Inside a sheet steel motor case, two motor leads (6.5 and 4.5 mm) cross from a swinging trunnion to the fixed case in a hanging loop. The stay holds the loop's fixed end.

- Two cable clips share one M5 screw. Its point is 141.5 mm above the case floor's upper face and 86 mm forward of the rear wall's outer face. The screw goes in from the open side of the case, square to the stay. The face that the clips bear on is 35 mm inside the case's edge on that side.
- The floor is 2.5 mm mild steel and is painted after all welding.
- From 30 mm below the screw downward, the loop needs free space forward of a line 20 mm behind the screw.
- Load: the leads weigh about 1 N; allow for a 20 N tug in any direction during service.
- The case is dry inside.
- One per unit, 300 a year.

A flat plate can do this without a bend. It is laser cut from 5 mm S235, welded by its lower edge to the floor and powder coated with the case.

The 5 mm thickness lets the M5 thread be cut straight into the plate, so there is no loose nut to hold inside the case.

The post is 24 mm wide and stands 24 mm behind the screw, which keeps the loop's space free. Near the top an arm slopes forward to the screw. It starts 24 mm below the screw's level, above the space reserved for the loop.

The worst tug is sideways, across the thin direction: 20 N × 141.5 mm over a section modulus of 24 × 5² / 6 = 100 mm³ gives 28 MPa, low for mild steel. The corners away from the weld are rounded by 3 mm, so they have no points to catch the leads. The long edges along both faces are drawn sharp and could still cut them: they must be broken by 0.5 mm before coating.

The part in CadQuery (millimetres):

```python
"""Cable stay, as it stands in the case.

x runs inward from the case's open edge, y forward from the rear wall's outer face,
z up from the floor's underside, so the floor's upper face is at z = 2.5.
"""

import cadquery as cq

SHEET = 2.5
FRAME = 5
STAY = [(SHEET, 38), (151, 38), (151, 92), (138, 92), (120, 62), (SHEET, 62)]
STAY_TAP = [(144, 86)]

stay = (
    cq.Workplane("ZY", origin=(35, 0, 0))
    .polyline(STAY)
    .close()
    .extrude(-FRAME)
    .edges("|X")
    .filter(lambda e: e.Center().z > FRAME)
    .fillet(3)
    .pushPoints(STAY_TAP)
    .hole(5)
)

result = stay
```
